The gate of a vacuum slit valve is screwed to a carrier at two places. How far it reaches towards its seat is set once, on a test bench, by a spacer at each place. Design the spacer.

- Adjustment: 0.2 to 0.8 mm, with 0.5 mm as the middle size.
- Two M6 screws pass through it, 11 mm above and 11 below the gate's mid-height.
- The carrier's face ends 10 mm outboard of the screws and 19.5 mm above mid-height.
- The gate presses back with 3.8 kN, shared by the two places, and must not rock on them.
- High vacuum with traces of chlorine and hydrogen bromide; 150 °C bake. The setting must not creep.
- Two per valve, 600 a year, plus the other thicknesses for selection.

A setting that has to last through bakes and 1.9 kN per place calls for solid metal. I cut the shim by laser from 316L sheet, which also stands the gas traces. The thickness comes from the sheet, so one outline serves the whole range from 0.2 to 0.8 mm; the middle size is 0.5.

It measures 20 x 38 mm. The width reaches the carrier's end, 10 mm from the screws. The height stops 0.5 mm below the carrier's top edge and gives the gate a tall footing against rocking.

Two 6.6 mm holes pass the M6 screws. They leave about 690 mm² of metal, so the gate's push adds only 1,900 / 690 = 2.8 MPa to the screws' clamping.

The part in CadQuery (millimetres):

```python
"""Shim."""

import cadquery as cq

CLEAR = {3: 3.4, 4: 4.5, 5: 5.5, 6: 6.6, 8: 9}
SHIM_W = 20
SHIM_H = 38
SHIM_T = 0.5
SHIM_SCREW = 11

result = (
    cq.Workplane("XY")
    .rect(SHIM_W, SHIM_H)
    .extrude(SHIM_T)
    .faces(">Z")
    .workplane(origin=(0, 0, SHIM_T))
    .pushPoints([(0, -SHIM_SCREW), (0, SHIM_SCREW)])
    .hole(CLEAR[6])
)
```
